The upper deck of a spraying drone's centre frame ties four arm roots together and carries the battery. Datum: frame centre, x right as seen from the front, y to the rear.

- Sixteen M4 screws from above into the arm bulkheads, at (±108.2, ±75.7), (±75.7, ±108.2), (±146.4, ±113.8) and (±113.8, ±146.4).
- M4 threads for the battery tray at (±93, ±50) and the canopy at (±154.9, 154.9).
- M3 threads for shell and canopy peg at (±154.9, -154.9), (±171, 0), (0, 171) and (±12, -171).
- M3 clearance for a mast anchor at (168, ±14).
- Battery socket, 26 x 13 mm, at (0, 140), with screws 19 mm to each side.
- An electronics deck 155.4 mm across must pass through the middle after assembly.
- Each arm presses inward with about 860 N; the battery weighs 4.3 kg.
- Room: 236 mm from the centre along the diagonals, 199 mm at the middle of each side.
- 150 a year, in damp chemical mist.

The plate is a flat ring that takes push from four corners, so it is laser cut from 2 mm 6061-T6 and anodised black. The outline is a four-pointed star, 362 mm across its flats, that follows the arms and stays inside the shell.

A 160 mm opening lets the 155.4 mm deck through with 2 mm to spare all round. Three windows of 84 x 46 mm lighten the front and both sides, and leave 23 mm of metal beside the opening. The rear has no window, because the battery socket sits there in a 26.6 x 13.6 mm cut-out.

Two millimetres is too thin for a useful M4 thread. The threaded points are therefore 5.4 and 4.2 mm holes for pressed-in clinch nuts, which aluminium accepts. Frame screws get 4.5 mm holes, and mast and socket screws 3.4 mm. All holes are cut in the same set-up as the outline, so their positions need no jig.

The part in CadQuery (millimetres):

```python
"""Top plate."""

from math import cos, radians, sin, sqrt
import cadquery as cq

ARM_ANGLES = (225, 315, 45, 135)  # front left, front right, rear right, rear left
M3_CLEAR, M4_CLEAR = 3.4, 4.5
M3_CLINCH = 4.2
M4_CLINCH = 5.4
TOP_T = 2
BULKHEAD_RS = (130, 184)
BULKHEAD_SCREW_Y = 23
TOP_PLATE = ((229, 11), (194, 34), (156, 100))
ACCESS_D, TOP_WINDOW, TOP_WINDOW_AT = 160, (84, 46), 126
DECK_SCREW_R = 171
TRAY_SCREW = (93, 50)
SOCKET_Y = 140
SOCKET = (26, 13)
SOCKET_SCREW_X = 19
EAR_AT = 219
KEEPER_SCREW_X = 12
ANCHOR_SCREW = (168, 14)


def polar(r, angle):
    return r * cos(radians(angle)), r * sin(radians(angle))


def quartered(points):
    """The points at each of the four arms."""
    return [p for x, y in points for p in ((x, y), (-y, x), (-x, -y), (y, -x))]


def four(x, y):
    return [(sx * x, sy * y) for sx in (1, -1) for sy in (-1, 1)]


def diagonal(points):
    """The points turned by 45 degrees, from an arm's axes to the aircraft's."""
    return [((x - y) / sqrt(2), (x + y) / sqrt(2)) for x, y in points]


ANCHOR_SCREWS = [(ANCHOR_SCREW[0], s * ANCHOR_SCREW[1]) for s in (-1, 1)]
EAR_SCREWS = [polar(EAR_AT, a) for a in ARM_ANGLES[2:]]
KEEPER_SCREWS = [(s * KEEPER_SCREW_X, -DECK_SCREW_R) for s in (-1, 1)]
DECK_SCREWS = [polar(EAR_AT, a) for a in ARM_ANGLES[:2]] + [polar(DECK_SCREW_R, a) for a in (0, 90, 180)]


def star(corners, t):
    half = [(x, -y) for x, y in corners[::-1]] + list(corners)
    points = diagonal([p for k in range(4) for p in quartered(half)[k::4]])
    return cq.Workplane("XY").polyline(points).close().extrude(t).edges("|Z").fillet(10)


BULKHEAD_SCREWS = [(r, s * BULKHEAD_SCREW_Y) for r in BULKHEAD_RS for s in (-1, 1)]
TRAY_SCREWS = four(*TRAY_SCREW)
SOCKET_SCREWS = [(s * SOCKET_SCREW_X, SOCKET_Y) for s in (-1, 1)]
SOCKET_CUTOUT = [v + 0.6 for v in SOCKET]
TOP_NUTS = DECK_SCREWS + KEEPER_SCREWS


def window(size, r, y, t):
    return (
        cq.Workplane("XY")
        .box(*size, t, centered=(True, True, False))
        .edges("|Z")
        .fillet(r)
        .translate((0, y, 0))
    )


result = (
    star(TOP_PLATE, TOP_T)
    .faces(">Z")
    .workplane(origin=(0, 0, 0))
    .tag("top")
    .pushPoints(diagonal(quartered(BULKHEAD_SCREWS)))
    .hole(M4_CLEAR)
    .workplaneFromTagged("top")
    .pushPoints(TRAY_SCREWS + EAR_SCREWS)
    .hole(M4_CLINCH)
    .workplaneFromTagged("top")
    .pushPoints(TOP_NUTS)
    .hole(M3_CLINCH)
    .workplaneFromTagged("top")
    .pushPoints(ANCHOR_SCREWS + SOCKET_SCREWS)
    .hole(M3_CLEAR)
    .workplaneFromTagged("top")
    .pushPoints([(0, 0)])
    .hole(ACCESS_D)
)

for a in (90, 180, 270):
    result = result.cut(window(TOP_WINDOW, 14, TOP_WINDOW_AT, TOP_T).rotate((0, 0, 0), (0, 0, 1), a))
result = result.cut(window(SOCKET_CUTOUT, 0.5, SOCKET_Y, TOP_T))
```
